Rotor vibration blurs a drone's pictures, so its 0.21 kg camera gimbal rests on four soft mounts. Design the mount.

- Below is the hull's plastic skin, 1.2 mm thick, with a 4 mm hole.
- Above is the gimbal's carrying plate, 1.52 mm thick, also with a 4 mm hole. It lies 7.3 mm above the skin's upper face, and its weight presses the mount down.
- Under the skin, a swinging metal arm passes 2.5 mm below the skin's lower face.
- The camera sits well forward, so each of the two front mounts carries about 0.9 N at rest and 2.2 N in a full-thrust climb. All four are alike, and must also keep the plate from lifting off.
- It is fitted by hand, without tools or adhesive.
- It must stay soft from -20 to 40 °C.
- 16,000 a year.

Softness in the cold decides for silicone, which stiffens far less at -20 °C than common rubbers. It is moulded in one piece, parted along its axis.

The body fills the 7.3 mm between skin and plate. Its ends are 7.6 mm across, to sit flat round the holes, and it narrows to about 6 mm at the waist, where it can shear and tilt. A full-thrust climb loads the waist of a front mount with 2.2 N / 28 mm² = 0.08 MPa.

At each end a 4 mm neck, as long as its sheet is thick, carries a 6 mm button with a tapered nose. The button squeezes through the 4 mm hole by hand and then holds against lifting. It is only 1.2 mm high, which leaves 1.3 mm to the arm swinging below.

The model, in CadQuery:

```python
"""Gimbal damper."""

from math import atan2, cos, sin, tan
import cadquery as cq

WALL = 1.2
DECK_Z = 92
DECK_H = 10
PAN_Z = 79.5
GIMBAL_H = 11
GIMBAL_PLATE_T = 1.52

DAMPER_H = PAN_Z + GIMBAL_H - (DECK_Z - DECK_H + WALL)
WAIST_R = 2.2
WAIST_FILLET = 4

top = DAMPER_H + GIMBAL_PLATE_T
middle = DAMPER_H / 2

# the rounded waist: slope of its flanks from the axis, and where the arc meets them
slope = atan2(3.8 - WAIST_R, middle - 1.2)
reach = WAIST_FILLET * tan(slope)
arc_r = WAIST_R + reach * sin(slope)
arc_h = reach * cos(slope)

damper = (
    cq.Workplane("XZ")
    .moveTo(0, -WALL - 1.2)
    .lineTo(2, -WALL - 1.2)
    .lineTo(3, -WALL - 0.4)
    .lineTo(3, -WALL)
    .lineTo(2, -WALL)
    .lineTo(2, 0)
    .lineTo(3.8, 0)
    .lineTo(3.8, 1.2)
    .lineTo(arc_r, middle - arc_h)
    .threePointArc(
        (WAIST_R + WAIST_FILLET / cos(slope) - WAIST_FILLET, middle),
        (arc_r, middle + arc_h),
    )
    .lineTo(3.8, DAMPER_H - 1.2)
    .lineTo(3.8, DAMPER_H)
    .lineTo(2, DAMPER_H)
    .lineTo(2, top)
    .lineTo(3, top)
    .lineTo(3, top + 0.4)
    .lineTo(2, top + 1.2)
    .lineTo(0, top + 1.2)
    .close()
    .revolve(360, (0, 0, 0), (0, 1, 0))
)

result = damper
```
